A lift actuator's inner tube slides out of a rectangular column. This piece guides it at the column's mouth and closes the gap.

Datum: column mouth, on the tube's axis; x to one side.
- Sliding tube: 30 × 24 mm with 2.4 mm corner radii, aluminium, 253 mm of stroke at 10 mm/s.
- Column: outside from x −32 to 19, 32 mm wide; inside 34 × 28 mm about the axis.
- Behind the chamber, a channel from x −30 to −19, 24 mm wide between its ribs, holds a loose switch board, which ends 14.5 mm below the mouth and must not slide out.
- A 4.5 mm hole in the column's back, 7 mm below the mouth, takes an M4 × 10 screw.
- Side load below 50 N; no greasing in service.
- Yearly need: 600.

Dry sliding on aluminium at a small side load suits acetal, so guide and closure can be one piece without a separate bush.

The opening is 30.3 × 24.3 mm, which gives the tube 0.3 mm of play. It guides over 24 mm: 14 mm inside the column and 10 mm in the head above it. The inner part is 33.8 × 27.8 mm, an easy push fit with walls of 1.75 mm. The head overlaps the column by 1 mm all round and hides its sawn edge.

A separate lug reaches 14 mm down into the rear channel. It takes the M4 screw, whose tip stays clear of the sliding tube, and it stops 0.5 mm above the switch board, so the board can't climb out.

All shapes but the screw hole are open from above or below. I mill it from both sides, then drill and tap the lug from the back in a jig.

The model, in FreeCAD:

```python
"""Collar. Guides the sliding tube (RAM) at the column's mouth, y = 0; y points out of the column."""

import FreeCAD as App
import Part
from FreeCAD import Vector

COLUMN_X = (-32, 19)
COLUMN_W = 32
COLUMN_WALL = 2
CHAMBER = (34, 28)
RAM = (30, 24)
COLLAR_T = 10
COLLAR_SPIGOT = 14


def rounded(x, y, width, radius):
    """A block between two x and two y, centred on z = 0, with round corners across the actuator's axis."""
    box = Part.makeBox(x[1] - x[0], y[1] - y[0], width, Vector(x[0], y[0], -width / 2))
    middle = (y[0] + y[1]) / 2
    return box.makeFillet(radius, [e for e in box.Edges if abs(e.CenterOfMass.y - middle) < 1e-6])


COLLAR_LUG = (COLUMN_X[0] + COLUMN_WALL + 0.1, -22)

collar = rounded((COLUMN_X[0] - 1, COLUMN_X[1] + 1), (0, COLLAR_T), COLUMN_W + 2, 3)

half = (CHAMBER[0] - 0.2) / 2
spigot = rounded((-half, half), (-COLLAR_SPIGOT, 0), CHAMBER[1] - 0.2, 2)
lug = rounded(COLLAR_LUG, (-COLLAR_SPIGOT, 0), 22, 2)
collar = collar.multiFuse([spigot, lug]).removeSplitter()

half = (RAM[0] + 0.3) / 2
collar = collar.cut(rounded((-half, half), (-COLLAR_SPIGOT, COLLAR_SPIGOT), RAM[1] + 0.3, 2.5))

# screw hole through the lug
collar = collar.cut(Part.makeCylinder(4 / 2, 9, Vector(COLLAR_LUG[0], -COLLAR_SPIGOT / 2, 0), Vector(1, 0, 0)))

result = collar
Part.show(result)
```
